- All positions are measured along the shaft from the motor's mounting face.
- The part takes the drive from a robot's traction motor into its first reduction gear.
- **Shaft:** 8 mm diameter, 35 mm long, with a 2 × 2 mm key from 16 to 26 mm that stands 1 mm proud.
- **Mating gear:** 60 teeth, module 1.25, 20° pressure angle, at 48.125 mm centres. Its teeth lie from 17 to 25 mm.
- **Room:** a mounting plate ends at 6 mm and a frame rail begins at 29 mm.
- **Torque:** 1.0 N·m in steady use and 2.6 N·m at stall, with frequent reversals.
- **Speed:** up to 5,676 rpm.
- It must not creep along the shaft, and must come off for a motor change.
- Four are needed each year.

At 48.125 mm centres, 17 teeth mesh with the 60. That is about the fewest that can be hobbed at 20° without harmful undercut. Stall torque puts 2.6 / 0.0106 = 245 N on a tooth, or about 81 MPa in bending over the 8 mm engaged. Wear at motor speed matters more, so the teeth are induction-hardened 42CrMo4.

The toothed part is 10 mm long and overlaps the mating gear by 1 mm at each end. Behind it is an 8 mm hub, which stops 2 mm short of the mounting plate. At 16 mm diameter the hub lies below the 18.1 mm root circle, so the hob can run out over it.

The 8.03 mm bore slides onto the shaft and the keyway carries the torque. An M4 set screw in the hub, a quarter turn from the keyway, only stops the pinion from creeping.

The model, in CadQuery:

```python
"""Motor pinion.

z = 0 is the motor end of the teeth, 16 mm from the motor's mounting face; z points away from the motor.
"""

import math
import cadquery as cq


def polar(radius, angle):
    return radius * math.cos(math.radians(angle)), radius * math.sin(math.radians(angle))


GEAR_W = 10
MOTOR_MODULE = 1.25
MOTOR_TEETH = 17
BACKLASH = 0.12
MOTOR_SHAFT_D = 8
KEY = 2
PINION_BORE = 8.03
KEYWAY_TOP = (MOTOR_SHAFT_D + KEY) / 2 + 0.1
PINION_HUB_D, PINION_HUB = 16, 8


def gear_outline(module, teeth):
    """Involute teeth of 20 degrees, the first one on the x axis."""
    pitch = module * teeth / 2
    base, root, tip = pitch * math.cos(math.radians(20)), pitch - 1.25 * module, pitch + module
    unrolled = lambda r: math.degrees(math.tan(math.acos(base / r)) - math.acos(base / r))
    half = lambda r: 90 / teeth - math.degrees(BACKLASH / 2 / pitch) + unrolled(pitch) - unrolled(r)
    radii = [base + (tip - base) * (k / 5) ** 1.5 for k in range(6)]
    outline = cq.Workplane("XY").moveTo(*polar(root, -half(base)))
    for a in (360 * k / teeth for k in range(teeth)):
        rising = [polar(r, a - half(r)) for r in radii]
        falling = [polar(r, a + half(r)) for r in reversed(radii)]
        outline = (
            outline.lineTo(*rising[0])
            .spline(rising[1:], includeCurrent=True)
            .threePointArc(polar(tip, a), falling[0])
            .spline(falling[1:], includeCurrent=True)
            .lineTo(*polar(root, a + half(base)))
            .threePointArc(polar(root, a + 180 / teeth), polar(root, a + 360 / teeth - half(base)))
        )
    return outline.close()


hub = cq.Workplane("XY").circle(PINION_HUB_D / 2).extrude(-PINION_HUB)
teeth = gear_outline(MOTOR_MODULE, MOTOR_TEETH).extrude(GEAR_W)
bore = (
    cq.Workplane("XY")
    .circle(PINION_BORE / 2)
    .extrude(GEAR_W, both=True)
    .moveTo(KEYWAY_TOP / 2, 0)
    .rect(KEYWAY_TOP, KEY)
    .extrude(GEAR_W, both=True)
)
screw_hole = cq.Workplane("ZX", origin=(0, 0, -PINION_HUB / 2)).circle(4 / 2).extrude(PINION_HUB_D / 2)

result = hub.union(teeth).cut(bore).cut(screw_hole)
```
